This is what the user turns to close the vise on a grinder stand.

The screw it drives is steel. Its outer end has a hexagon 12 mm across flats and 4 mm high, on 5 mm of plain 9 mm shank. The thread begins below that. The screw's axis is 36 mm above the bench, and fingers must pass underneath.

- Torque: 3 N m by bare or gloved hand, in both directions.
- It must never slip or come off the screw.
- Dust, oil and damp.
- 20,000 a year.

To turn 3 N m by hand without a tool takes a fair diameter and something to grip. At 42 mm the fingers push with about 70 N on each side, and 15 mm remains below for them. Ten shallow lobes give hold with gloves.

It is injection moulded in PA6-GF30 directly over the screw's head, which leaves no joint to loosen. The hexagon carries the torque at roughly 21 MPa on its flats. The plastic closes both above and below it, so the knob cannot pull off.

The body is 13.5 mm high with a rounded crown. Solid nylon that thick would sink and cool slowly, so it is hollowed 9 mm deep from the screw's side. A 17 mm hub and five 1.6 mm ribs remain to carry the torque from rim to screw.

The model, in OpenSCAD:

```openscad
/*
Knob. The screw's axis is z, pointing outwards; z = 0 is the face toward the vise, 83 mm from the screw's inner end and 7 mm short of its hexagon.
*/

$fn = 96;
eps = 0.01;

DRAFT = 2;
SCREW_L = 90;
SCREW_THREAD = 85;
// the M10 rolling blank and its head, inside the knob
SCREW_BLANK = 9.03;
SCREW_FLATS = 12;
SCREW_HEAD = 4;
KNOB_R = 21;
KNOB_H = 13.5;
KNOB_HUB = 8.5;
KNOB_ON = 83;
LOBES = 10;

dome_r = (pow(KNOB_R + 1, 2) + pow(4, 2)) / (2 * 4);
depth = KNOB_H - 4.5;
lean = depth * tan(1);

function polar(r, angle) = [r * cos(angle), r * sin(angle)];

// n points of an arc, without its end point
function arc(centre, r, start, end, n) =
    [for (i = [0 : n - 1]) centre + polar(r, start + (end - start) * i / n)];

// The lobed outline at height z, drawn in by the draft angle.
function outline(z) =
    let (
        inset = z * tan(DRAFT),
        scallop_at = KNOB_R + 6.5,
        scallop_r = 8,
        round_r = 2,
        round_at = KNOB_R - round_r,
        reach = scallop_r + round_r,
        half = 180 / LOBES,
        // half the angle of a lobe's tip, between the centres of its two rounds
        tip = half - acos((pow(scallop_at, 2) + pow(round_at, 2) - pow(reach, 2))
                          / (2 * scallop_at * round_at)),
        // direction in which a round meets the scallop, seen from the middle of the lobe
        across = polar(scallop_at, half) - polar(round_at, tip),
        meet = atan2(across.y, across.x)
    )
    [
        for (i = [0 : LOBES - 1])
            let (a = 2 * half * i, b = a + 2 * half)
            for (p = concat(
                arc([0, 0], KNOB_R - inset, a - tip, a + tip, 4),
                arc(polar(round_at, a + tip), round_r - inset, a + tip, a + meet, 8),
                arc(polar(scallop_at, a + half), scallop_r + inset,
                    a + meet + 180, b - meet - 180 + 360 - 360 * 0 - 0 * half, 0 + 12)
            , arc(polar(round_at, b - tip), round_r - inset, b - meet, b - tip, 8)))
                [p.x, p.y, z]
    ];

module lobes() {
    bottom = outline(0);
    top = outline(KNOB_H + 1);
    n = len(bottom);
    polyhedron(
        points = concat(bottom, top),
        faces = concat(
            [[for (i = [0 : n - 1]) i]],
            [[for (i = [n - 1 : -1 : 0]) n + i]],
            [for (i = [0 : n - 1]) let (j = (i + 1) % n) [i, n + i, n + j, j]]
        )
    );
}

module dome() {
    edge = asin((KNOB_R + 1) / dome_r);
    steps = 16;
    rotate_extrude()
        polygon(concat(
            [[0, -1], [KNOB_R + 1, -1]],
            [for (i = [steps : -1 : 0])
                [0, KNOB_H - dome_r] + polar(dome_r, 90 - edge * i / steps)]
        ));
}

module rib() {
    rotate([90, 0, 90])
        linear_extrude(KNOB_R)
            polygon([
                [-0.8, -2 * eps], [0.8, -2 * eps], [0.8, 0],
                [0.8 + lean, depth], [0.8 + lean, depth + eps],
                [-0.8 - lean, depth + eps], [-0.8 - lean, depth], [-0.8, 0]
            ]);
}

// pockets between the hub, the rim and the ribs, with 1 degree of draft
module pockets() {
    difference() {
        rotate_extrude()
            polygon([
                [KNOB_HUB, -eps], [KNOB_R - 4, -eps], [KNOB_R - 4, 0],
                [KNOB_R - 4 - lean, depth], [KNOB_HUB + lean, depth], [KNOB_HUB, 0]
            ]);
        for (i = [0 : LOBES / 2 - 1])
            rotate(i * 360 / (LOBES / 2))
                rib();
    }
}

// M10 x 1.5 screw; the knob drives its hexagon head
module screw() {
    translate([0, 0, -eps]) {
        cylinder(h = SCREW_L - KNOB_ON + 2 * eps, d = SCREW_BLANK);
        cylinder(h = SCREW_THREAD - KNOB_ON + eps, r = 5);
    }
    translate([0, 0, SCREW_L - KNOB_ON])
        cylinder(h = SCREW_HEAD, d = SCREW_FLATS / cos(30), $fn = 6);
}

difference() {
    // drafted lobes under a domed top
    intersection() {
        lobes();
        dome();
    }
    pockets();
    screw();
}
```
